The top cover of a tabletop claw machine hides the moving gantry and is the first thing a buyer sees. Heights count from its lower rim, places from its middle. A frame plate of 251.6 by 162.6 mm lies in the rim's opening, from 1.5 mm below its edge to 0.3 mm above, and offers ten seats 12 mm up, for 2.6 mm screws that enter by 6.4 mm from below: at (±119, ±74.5), (±50, ±76) and (±120.5, 0).

The gantry's box sweeps 191 by 118 mm up to 49.3 mm. Two tabs on the gantry end at 52.7 mm and travel to x ±94 at y ±59 to ±61.3. When the toy is turned over they must land on the cover within 0.5 mm, to keep the gears in mesh. Sweets go in at (−76, 20), where a 50 by 44 mm cover slides in a guide glued underneath, whose 1.7 mm holes lie 15 mm left and 52 mm right of there, and 24 mm to each side. 100,000 a year.

Appearance and a large shell at this volume point to ABS, moulded in a polished cavity with the gate hidden at the rear rim. The wall is 2 mm.

The shape steps in as the contents allow: a skirt of 256 by 167 mm round the frame plate, a slope, and a crown of 223 by 134 mm over the gantry. The steps also stiffen the shell. The crown's underside is flat at 53 mm, so the tabs have 0.3 mm of air in play and a surface to bear on when the toy lies upside down.

Ten columns grow down from the slope to the screw seats. They are cored 13.5 mm deep, more than the screws need, to leave less solid plastic behind the visible slope, where it would sink.

The filling hole is 44 by 35 mm, which the shut cover closes, and four 1.6 mm pegs place the guide while its cement sets. All of it draws straight, without slides.

The model, in build123d:

```python
"""Roof."""

from math import radians, tan
from build123d import *

WALL = 2
DRAFT = 1
FINE = 0.5  # draft on the screw columns
PIN_DRAFT = 0.6
PILOT_D = 2.1
BOSS_D = 5.4
HATCH_W, HATCH_L = 44, 35  # opening for sweets
ROOF_Z = 294
ROOF_X, ROOF_Y, ROOF_R = 128, 83.5, 5
SKIRT_H, SLOPE_H, ROOF_H = 15, 39, 55
SLOPE_X, SLOPE_Y = 116.5, 71.5
CROWN_X, CROWN_Y, CROWN_R = 111.5, 67, 6
FILL_AT = (-76, 20)
GUIDE_PEGS = [(x, s * 24) for x in (-15, 52) for s in (-1, 1)]
ROOF_BOSS_Z = 306
ROOF_SCREWS = [(s * x, t * y) for x, y in ((119, 74.5), (50, 76)) for s in (-1, 1) for t in (-1, 1)] + [(-120.5, 0), (120.5, 0)]
ADD = Mode.ADD
CUT = Mode.SUBTRACT


def lean(height, draft=DRAFT):
    return abs(height) * tan(radians(draft))


def rise(sketch, z0, z1, draft=0, mode=ADD, on=Plane.XY):
    """Extrudes a sketch from z0 to z1, up or down, narrowing by the draft."""
    solid = extrude(sketch, abs(z1 - z0), dir=(0, 0, 1), taper=draft, mode=Mode.PRIVATE)
    if z1 < z0:
        solid = solid.mirror(Plane.XY)
    add(on.offset(z0).location * solid, mode=mode)


def rectangle(x0, x1, y0, y1, r=0):
    with BuildSketch() as sketch:
        with Locations(((x0 + x1) / 2, (y0 + y1) / 2)):
            RectangleRounded(abs(x1 - x0), abs(y1 - y0), r) if r else Rectangle(abs(x1 - x0), abs(y1 - y0))
    return sketch.sketch


def polygon(*points):
    area = sum(a[0] * b[1] - b[0] * a[1] for a, b in zip(points, points[1:] + points[:1]))
    with BuildSketch() as sketch:
        Polygon(*(points if area > 0 else points[::-1]), align=None)
    return sketch.sketch


def pad(x0, x1, y0, y1, z0, z1, draft=0, r=0, mode=ADD, on=Plane.XY):
    """A block or pocket with its outline at z0."""
    rise(rectangle(x0, x1, y0, y1, r), z0, z1, draft, mode, on)


def pegs(points, d, z0, z1, draft=0, mode=ADD, on=Plane.XY):
    """Round pegs or holes, d across at z0."""
    with BuildSketch() as sketch:
        with Locations(*points):
            Circle(d / 2)
    rise(sketch.sketch, z0, z1, draft, mode, on)


def bosses(points, root, tip, d=BOSS_D, mode=ADD, draft=FINE):
    pegs(points, d + 2 * lean(tip - root, draft), root, tip, draft, mode)


def turned(*profile, mode=ADD, on=Plane.XY):
    """Revolves a profile of (radius, height) about the plane's normal."""
    add(on.location * revolve(Plane.XZ * polygon(*profile), Axis.Z, mode=Mode.PRIVATE), mode=mode)


def pilots(points, mouth, floor, d=PILOT_D, on=Plane.XY):
    """Cored holes with a lead-in."""
    way, r = 1 if floor > mouth else -1, d / 2 + lean(3, PIN_DRAFT)
    with Locations(*[on * Pos(x, y) for x, y in points]):
        turned((0, mouth), (r + 0.3, mouth), (r, mouth + way * 0.3), (r - lean(floor - mouth, PIN_DRAFT), floor), (0, floor), mode=CUT)


def blend(*sections, mode=ADD):
    """Ruled loft through (z, sketch) sections."""
    loft([Pos(0, 0, z) * sketch for z, sketch in sections], ruled=True, mode=mode)


def roof_body(inset=0):
    """The roof's outside, or the room that lies so far inside it."""
    def outline(x, y, less, r):
        return rectangle(less - x, x - less, less - y, y - less, r)

    drop, ledge = lean(SKIRT_H), SLOPE_H - inset
    with BuildPart() as crown:
        pad(inset - CROWN_X, CROWN_X - inset, inset - CROWN_Y, CROWN_Y - inset, ledge, ROOF_H - inset, 2, CROWN_R - inset)
        fillet(crown.edges().group_by(Axis.Z)[-1], 4 - inset)
    with BuildPart() as body:
        pad(inset - ROOF_X, ROOF_X - inset, inset - ROOF_Y, ROOF_Y - inset, 0, SKIRT_H, DRAFT, ROOF_R - inset)
        blend((SKIRT_H, outline(ROOF_X, ROOF_Y, inset + drop, ROOF_R - inset - drop)), (ledge, outline(SLOPE_X, SLOPE_Y, 0.65 * inset, ROOF_R - inset)))
        add(crown.part)
    return body.part


seat, ceiling = ROOF_BOSS_Z - ROOF_Z, ROOF_H - WALL
with BuildPart() as room:
    add(roof_body(WALL))
    bosses(ROOF_SCREWS, SLOPE_H, seat, BOSS_D - 0.2, CUT)
with BuildPart() as roof:
    add(roof_body())
    add(room.part, mode=CUT)
    pilots(ROOF_SCREWS, seat, seat + 13.5)
    with Locations(FILL_AT):
        pad(-HATCH_W / 2, HATCH_W / 2, -HATCH_L / 2, HATCH_L / 2, ceiling, ROOF_H, r=2, mode=CUT)
        pegs(GUIDE_PEGS, 1.6, ceiling, ceiling - 2.6)

result = roof.part
```
